A guide roller hangs under a slotted steel shelf and runs against the side of a rail. This part is its axle and clamps it to the shelf.

Datum: the shelf's underside.

- Shelf: 9.5 mm thick, with a slot 11 mm wide. The part slides along it for setting and is then clamped from above with an M10 nut, 11.4 mm high, over a 2 mm washer. There is no room for a spanner below.
- Clamping: 40 N m, giving 19 to 24 kN.
- Roller: two sealed bearings, 15 mm bore, with a spacer, 32 mm long in all. The inner rings are 20.4 mm outside. Only they may be touched.
- The roller's top must hang 8 mm below the shelf. It meets the rail 26 mm below the shelf.
- Side force: 1.4 kN. At a friction of 0.15 the clamp must hold it.
- The roller must come off for new bearings.
- 640 a year.

Clamping decides the material. The nut pulls with up to 24 kN on the 58 mm² stress area of an M10 thread, which is 414 MPa before torsion. Mild steel would yield, so the stud is turned from quenched and tempered 42CrMo4 bar, with a yield of about 750 MPa. At 19 kN the joint holds 2.9 kN, twice the side force.

A 22 mm collar bears on the shelf. Its last millimetre steps down to 18.5 mm, so it touches only the inner ring and sets the roller's 8 mm drop. Above it, a 5 mm high key with milled flats 10.4 mm apart sits in the slot and stops the stud turning, so one spanner is enough.

The bearing seat is 14.98 mm, a sliding fit. At the collar it sees 1.4 kN × 18 mm, or 76 MPa. A groove 32 mm below the collar takes a circlip, which frees the roller for new bearings.

CAD program (CadQuery, mm):

```python
"""Roller stud."""

import cadquery as cq

SLIDE = 0.02
RB_D = 15
RB_SPAN = 32
STUD_M = 10
STUD_UP = 38
STUD_COLLAR_D = 22
STUD_COLLAR_H = 8
STUD_NECK = 18.5
STUD_KEY_D, STUD_KEY_H, STUD_FLATS = 16, 5, 10.4  # the flats slide in the shelf's slot and hold the stud against the spanner
CLIP_D = 14.3
CLIP_GROOVE = 1.1

CLIP_Z = -STUD_COLLAR_H - RB_SPAN
STUD_END = CLIP_Z - 3.5

stud = (
    cq.Workplane("XY", origin=(0, 0, STUD_END))
    .circle((RB_D - SLIDE) / 2)
    .extrude(-STUD_COLLAR_H - STUD_END)
    .faces("<Z").edges().chamfer(0.6)
    .faces(">Z").workplane().circle(STUD_NECK / 2).extrude(1)
    .faces(">Z").workplane().circle(STUD_COLLAR_D / 2).extrude(STUD_COLLAR_H - 1)
    .faces(">Z").workplane().circle(STUD_KEY_D / 2).extrude(STUD_KEY_H)
    .faces(">Z").edges().chamfer(0.5)
    .faces(">Z").workplane().circle(STUD_M / 2).extrude(STUD_UP - STUD_KEY_H)
    .faces(">Z").edges().chamfer(1)
)

groove = (
    cq.Workplane("XY", origin=(0, 0, CLIP_Z))
    .circle(RB_D)
    .circle(CLIP_D / 2)
    .extrude(-CLIP_GROOVE)
)

flats = (
    cq.Workplane("XY")
    .rarray(1, STUD_FLATS + 5, 1, 2)
    .rect(STUD_KEY_D, 5)
    .extrude(STUD_KEY_H)
)

result = stud.cut(groove).cut(flats)
```
